A small servo's circuit board rests upward against ledges near its rear and must not rattle against them when the engine runs. Something has to fill the space between the board and the cover. Positions are from the middle of the case, with y toward the lead.

- The cover's floor and the board's underside are 1.1 mm apart.
- Keep clear of the motor's tail, 5 mm across at y −9.7; of the sensor's pins at x −5.6, y 7.8 to 11.8; and of the lead's joints at y 15.
- The ledges hold the board's edges at y 6.5 and 13.1. Farther forward, the board rests up against the motor's plastic end cap, 14 mm across at y −9.7.
- It must not conduct, and must stay in place while the cover is fitted from below.
- 50,000 a year, placed by hand.

A soft block that is thicker than the gap does the whole job, with no fastening on the board. Foam 1.6 mm thick is squeezed to 1.1 mm, about a third, and pushes the board up against its ledges and the motor's end cap. It also insulates the tracks that it covers.

The pad is 9 x 16 mm, centred at y 4. It therefore runs from y −4 to y 12. Its push centres on y 4, between the end cap, which reaches y −2.7, and the first pair of ledges at y 6.5, so the board is pressed against both and does not tip. The pad stays 3.2 mm from the motor's tail, over 2 mm from the lead's joints and 0.8 mm from the sensor's pins, so it never rides up on solder.

Self-adhesive sheet is die cut to a plain rectangle. The 1 mm corner radii leave no sharp corner to lift. An assembler sticks it to the cover before the cover goes on.

The model, in build123d:

```python
"""Insulating pad at its free thickness. The origin is the middle of its underside, which lies on the cover's floor at y 4 in the case."""

from build123d import *

PAD_W = 9.0
PAD_L = 16.0
PAD_T = 1.6
PAD_R = 1.0

with BuildPart() as pad:
    with BuildSketch():
        RectangleRounded(PAD_W, PAD_L, PAD_R)
    extrude(amount=PAD_T)

result = pad.part
```
